An upright arbor in a ship's log register takes the motion from one wheel and passes it on, 5.5:1, at under 2 rpm. Heights are in mm from the upper face of the lower plate.

The lower plate is 1.9 thick with a 3.00 hole. The top plate spans 18.0 to 19.9 with a 4.00 hole, and nothing may stand more than 0.5 above it. End play: 0.1 to 0.3.

The arbor carries a wheel with a 5.0 bore and a hub 5 long, pressed on from above with its 2 mm rim at the bottom. That rim must lie between 12.0 and 16.2, where its driver is. The arbor drives a 44-tooth wheel, module 0.8, profile shift 0.45, 37.4 across, 21.5 away, with its rim from 10 to 12. The two rims overlap and must not touch.

Loads are slight; oil and some salt. Make 600 a year.

To drive 44 teeth at 5.5:1 the arbor needs 8 leaves. I cut them on the arbor itself: it is turned from free-cutting brass rod, then hobbed.

The leaves run from 9.2 to 12.7 mm, longer than the rim they drive, so end play never uncovers a tooth. Their top is also the stop for the pressed wheel. Its rim then lies at 12.7 mm, 0.7 mm above the other rim.

So few leaves would be badly undercut, so the teeth are shifted out by half a module. That also brings the root to 5.2 mm, just over the 5 mm shank below and the 5.04 mm knurled seat above, and the hob runs out freely on both sides.

The pivots are 2.95 and 3.95 mm, each with 0.05 mm of play, and end flush with the plates at mid float, so the upper one never stands more than 0.1 mm proud. Their shoulders are 17.8 mm apart, for 0.2 mm of end play. That is the middle of what is allowed and leaves 0.1 mm either way for errors in turning: at 17.7 mm apart the end play would be 0.3 mm, the most allowed, and leave nothing for them.

The model, in FreeCAD:

```python
"""Second arbor."""

from math import acos, cos, pi, radians, sin, tan

import FreeCAD as App
import Part
from FreeCAD import Vector

RUN, TIGHT, END_PLAY = 0.05, 0.04, 0.2  # on the shaft's diameter; along it
EDGE = 0.2
SHEET = 1.9
DECK = 10
FLOOR = -8  # upper face of the lower plate
TOP = DECK + SHEET

PRESSURE, BACKLASH = 20, 0.08
MODULE, TEETH, SHIFT, TIP = 0.8, 8, 0.5, 8.5
SECOND_Z = 4.7
SECOND_PINION_Z = (1.2, SECOND_Z)
FOOT_D = 3
PIVOT_D = 4
SEAT_D = 5


def stepped(start, *steps, edge=EDGE):
    """Outline (radius, z) of turned steps, each (diameter, where it ends), with the outer corners broken."""
    points, sizes = [], [0, *(d for d, _ in steps), 0]
    for (d, end), before, after in zip(steps, sizes, sizes[2:]):
        if d > before + 2 * edge:
            points += [(d / 2 - edge, start), (d / 2, start + edge)]
        else:
            points += [(d / 2, start)]
        points += [(d / 2, end - edge), (d / 2 - edge, end)] if d > after + 2 * edge else [(d / 2, end)]
        start = end
    return points


def tooth_gaps(z, height, tip):
    """Ring around an involute outline with a tooth on +X."""
    pitch_r = MODULE * TEETH / 2
    base, root = pitch_r * cos(radians(PRESSURE)), pitch_r + (SHIFT - 1.25) * MODULE
    thickness = MODULE * (pi / 2 + 2 * SHIFT * tan(radians(PRESSURE))) - BACKLASH

    def involute(r):
        angle = acos(min(base / r, 1))
        return tan(angle) - angle

    def polar(r, angle):
        return Vector(r * cos(angle), r * sin(angle), z)

    def flank(r, tooth, side):
        angle = 2 * pi * tooth / TEETH + side * (thickness / 2 / pitch_r + involute(pitch_r) - involute(r))
        return polar(r, angle)

    def spline(points):
        curve = Part.BSplineCurve()
        curve.interpolate(points)
        return curve.toShape()

    foot = max(base, root + 0.3 * MODULE)
    radii = [foot + (tip - foot) * f for f in (0, 0.1, 0.3, 0.6, 1)]
    edges = []
    for tooth in range(TEETH):
        middle = 2 * pi * tooth / TEETH
        edges += [
            spline([flank(r, tooth, -1) for r in radii]),
            Part.Arc(flank(tip, tooth, -1), polar(tip, middle), flank(tip, tooth, 1)).toShape(),
            spline([flank(r, tooth, 1) for r in reversed(radii)]),
            Part.Arc(
                flank(foot, tooth, 1), polar(root, middle + pi / TEETH), flank(foot, tooth + 1, -1)
            ).toShape(),
        ]
    outline = Part.Face(Part.Wire(edges)).extrude(Vector(0, 0, height))
    return Part.makeCylinder(TIP, height, Vector(0, 0, z)).cut(outline)


SEAT = SEAT_D + TIGHT
SHOULDER_Z = DECK - END_PLAY / 2
FOOT = FLOOR - SHEET, (FOOT_D - RUN, FLOOR + END_PLAY / 2)
SHORT_PIVOT = [(PIVOT_D - RUN, TOP)]
SECOND_ARBOR = stepped(*FOOT, (SEAT_D, SECOND_PINION_Z[0]), (TIP, SECOND_PINION_Z[1]), (SEAT, SHOULDER_Z), *SHORT_PIVOT)

profile = [(0, FOOT[0]), *SECOND_ARBOR, (0, TOP), (0, FOOT[0])]
arbor = Part.Face(Part.makePolygon([Vector(r, 0, z) for r, z in profile]))
arbor = arbor.revolve(Vector(0, 0, 0), Vector(0, 0, 1), 360)
arbor = arbor.rotated(Vector(0, 0, 0), Vector(0, 0, 1), 180 / TEETH)  # seam in a gap, so that no tooth is split

result = arbor.cut(tooth_gaps(SECOND_PINION_Z[0], SECOND_PINION_Z[1] - SECOND_PINION_Z[0], TIP / 2 + 0.05))
Part.show(result)
```
